A 100 W servo motor, 40 mm square, drives a robot's wrist by a toothed belt and has to be held so that the belt can be tensioned. The motor has a 30 mm pilot, 2.5 mm high, and two M4 clearance holes diagonally on a 46 mm circle; its screws come from the motor's side. It hangs through a 46 mm square opening in the cast fork. From the motor's axis, with the driven pulley ahead, the fork has two M4 threads 9 mm ahead and 30 to each side. Two bosses 11 mm across stand 6.5 mm behind and 39 to each side. The fork's face here is the floor of a pocket, whose walls stand 23.5 mm behind and 40 to each side. Pulley and belt begin 8.8 mm above the fork's face. The belt pulls up to 50 N. Annual quantity 1,500.

To tension the belt, the motor must slide along it and then be clamped. I screw the motor to a flat plate and give the plate two slots, 8 mm long and 4.5 wide, over the fork's threads. That allows 2 mm each way, and the motor has 3 mm of room in its opening. The plate ends 21 mm behind the axis, 2.5 mm short of the pocket's wall.

The plate is 4 mm mild steel. The motor's screws come from below, so the plate holds their threads, more than five turns of M4, and the 2.5 mm pilot sinks into its 30.3 mm hole. A 4 mm screw head on top still stays below the pulley.

Round the slots the plate is 72 mm wide. Behind them it narrows to 52 and then 44 mm, because the two bosses stand there and the plate has to slide past them. All of this is a flat outline, so it is laser cut, tapped and zinc plated.

CAD program (CadQuery, mm):

```python
"""Bend motor plate. It lies on the fork at z = 0, with the motor's axis on Z; X points behind, away from the driven pulley."""

import cadquery as cq

CLEAR = {4: 4.5}  # ISO 273 medium
SERVO_PILOT = 30
SERVO_CIRCLE = 46
SERVO_M = 4
MOTOR_PLATE_THICK = 4
MOTOR_PLATE_BOLTS = [(-9, -30), (-9, 30)]

half = [(21, 22), (2, 26), (-1, 36), (-21, 36)]
plate = (
    cq.Workplane("XY")
    .polyline(half + [(u, -v) for u, v in half[::-1]])
    .close()
    .extrude(MOTOR_PLATE_THICK)
    .edges("|Z")
    .fillet(4)
    .faces(">Z")
    .workplane(origin=(0, 0, 0))
    .hole(SERVO_PILOT + 0.3)
    .pushPoints(MOTOR_PLATE_BOLTS)
    .slot2D(8, CLEAR[4])
    .cutThruAll()  # the slots tension the belt
    .faces(">Z")
    .workplane(origin=(0, 0, 0))
    .polarArray(SERVO_CIRCLE / 2, 45, 360, 2)
    .hole(SERVO_M)
)

result = plate
```
